The tool-end rod of a small air cylinder slides in a 10.01 mm guide and through a rubber U-ring seal, and it also holds the piston. Zero is the plane where it presses on the piston, with the tool in the plus direction. The piston is 6 mm thick there, with a 6.5 mm hole chamfered 0.3 mm at both ends. Behind it lies a second rod with a 6.5 mm seat 3.5 mm deep, then an M6 x 0.75 thread down to 14.5 mm from its end.

Stops hit with up to 3.2 kN, so the joint must clamp with about 3.7 kN and centre all three pieces. Drawn in, the rod has the guide's mouth at +34.7 mm and the seal's outer side at +30.9 mm. Tools screw in by No. 10-32 UNF, and an 8 mm spanner must hold the rod even then. The seal goes on over the tool end and mustn't be cut. Plan for 3,000 a year.

A rod that seals, slides and clamps wants a strong, rust-resistant bar that machines well, so I turn it from cold-drawn 303, then grind and polish it to 9.97 mm.

The spigot starts with a 6.47 mm pilot, 8 mm long: it fills the piston's hole and enters the other rod by 2 mm, so one diameter lines up all three. Next comes a 5 mm neck with R1 roots. At 3.7 kN its 19.6 mm² sees 188 MPa of pull. Tightening takes 4.5 N m, of which about 2.2 N m twists the neck and adds 90 MPa of shear. Together that is 244 MPa, about 60% of the 400 MPa I take for drawn bar. Even with the whole 3.2 kN of a stop on top, it would be 384 MPa. The M6 thread ends at -19 mm, 1.5 mm short of the end of the mating thread.

The tip is at +39.7 mm, 5 mm outside the guide when drawn in. That leaves room for 8 mm flats, 4 mm long. They run out in 30 degree ramps that end 3.1 mm short of the seal, and the tip has the same slope, so the seal's lip climbs and isn't cut.

The part in FreeCAD (millimetres):

```python
"""Rod A."""

import math
import FreeCAD as App
import Part
from FreeCAD import Vector

STROKE = 25.0  # rated, +1/0
OVERTRAVEL = 0.4  # keeps the rated stroke at all tolerances
TRAVEL = STROKE + OVERTRAVEL
ROD_SIZE = 10.0
ROD_STANDOUT = 4.5  # of a rod end that is drawn in
FIT = 0.03  # comes off a shaft in an H7 or H8 bore
LEAD = 0.3  # chamfer at seats and mouths
SEAL_LEAD_ANGLE = 30  # of the edges that a seal passes
DRILL_POINT = 140
UNF_D = 4.83
UNF_DRILL = 4.05
UNF_MOUTH = 5.2
COLLAR_THICK = 6.0
RING_AT = 2.0  # below the end face
RING_THICK = 1.0
PISTON_THICK = 7.6
RECESS_DEPTH = 0.8
PISTON_WEB = PISTON_THICK - 2 * RECESS_DEPTH
COLLAR_AT = RING_AT + RING_THICK
END_DEPTH = COLLAR_AT + COLLAR_THICK
ROD_D = ROD_SIZE - FIT  # f8
ROD_LENGTH = ROD_STANDOUT + TRAVEL + END_DEPTH + RECESS_DEPTH
TIP_LEAD = 1.4
FLATS = 8.0  # for an 8 mm spanner
FLATS_LENGTH = 4.0  # a ramp behind each flat lifts the rod seal's lip at assembly
TIP_THREAD = 8.0  # leaves 7 of full thread
TIP_DRILL = 10.0
PILOT_SIZE = 6.5
PILOT_ROOT_R = 0.3
PILOT_ENTERS = 2.0
JOINT_D = 6.0  # M6 x 0.75
NECK_D = 5.0
NECK_LENGTH = 3.5  # from pilot to thread, with both flanks
NECK_FLANK = 30
NECK_R = 1.0
SPIGOT_LENGTH = 19.0
PILOT_LENGTH = PISTON_WEB + PILOT_ENTERS


def seal_slope(radial):
    """The length of a seal's lead-in that rises by so much."""
    return radial / math.tan(math.radians(SEAL_LEAD_ANGLE))


def neck_flank(d):
    """The length of the flank that rises from rod A's neck to this diameter."""
    return (d - NECK_D) / 2 / math.tan(math.radians(NECK_FLANK))


def drill_tip(d):
    """The length of a drill's point."""
    return d / 2 / math.tan(math.radians(DRILL_POINT / 2))


def turned(points):
    """A half section through (radius, z) points."""
    corners = [Vector(r, 0, z) for r, z in points]
    return Part.Face(Part.makePolygon(corners + corners[:1]))


def unf_hole(mouth, thread, depth, tip):
    """The half section of a blind No. 10-32 UNF hole that goes down from z = mouth."""
    major, core = UNF_D / 2, UNF_DRILL / 2
    return turned([(0, mouth), (UNF_MOUTH / 2, mouth), (major, mouth + major - UNF_MOUTH / 2), (major, mouth - thread), (core, mouth - thread),
                   (core, mouth - depth), (0, mouth - depth - tip)])


def rim(shape, r, z):
    """The round edge of that radius at that height."""
    return [e for e in shape.Edges
            if isinstance(e.Curve, Part.Circle) and abs(e.Curve.Radius - r) < 1e-4 and abs(e.Curve.Center.z - z) < 1e-4]


def plain_rod():
    """What both rods share: the shoulder at z = 0, and the tip with its lead-in, flats and thread."""
    r, nose = ROD_D / 2, TIP_LEAD * math.tan(math.radians(SEAL_LEAD_ANGLE))
    section = turned([(0, 0), (r - LEAD, 0), (r, LEAD), (r, ROD_LENGTH - TIP_LEAD), (r - nose, ROD_LENGTH), (0, ROD_LENGTH)])
    rod = section.revolve(Vector(0, 0, 0), Vector(0, 0, 1), 360)
    hole = unf_hole(ROD_LENGTH, TIP_THREAD, TIP_DRILL, drill_tip(UNF_DRILL))
    rod = rod.cut(hole.revolve(Vector(0, 0, 0), Vector(0, 0, 1), 360))
    # Two flats, each running out in a ramp that ends short of the rod seal when the rod is drawn in
    flat, foot = FLATS / 2, ROD_LENGTH - FLATS_LENGTH
    side = turned([(flat, ROD_LENGTH), (flat, foot), (ROD_D, foot - seal_slope(ROD_D - flat)), (ROD_D, ROD_LENGTH)])
    cutter = side.translated(Vector(0, -ROD_D, 0)).extrude(Vector(0, 2 * ROD_D, 0))
    return rod.cut(cutter).cut(cutter.mirror(Vector(0, 0, 0), Vector(1, 0, 0)))


pilot, neck, thread = (PILOT_SIZE - FIT) / 2, NECK_D / 2, JOINT_D / 2
start = -PILOT_LENGTH - NECK_LENGTH
roots = (-PILOT_LENGTH - neck_flank(2 * pilot), start + neck_flank(JOINT_D))
# The spigot that passes through the piston: pilot, rounded neck and M6 x 0.75 thread
spigot = turned([(0, 0), (pilot, 0), (pilot, -PILOT_LENGTH), *[(neck, z) for z in roots], (thread, start),
                 (thread, thread - neck - SPIGOT_LENGTH), (neck, -SPIGOT_LENGTH), (0, -SPIGOT_LENGTH)])
rod = plain_rod().fuse(spigot.revolve(Vector(0, 0, 0), Vector(0, 0, 1), 360)).removeSplitter()
rod = rod.makeFillet(NECK_R, [edge for z in roots for edge in rim(rod, neck, z)])
rod = rod.makeFillet(PILOT_ROOT_R, rim(rod, pilot, 0))

result = rod
Part.show(result)
```
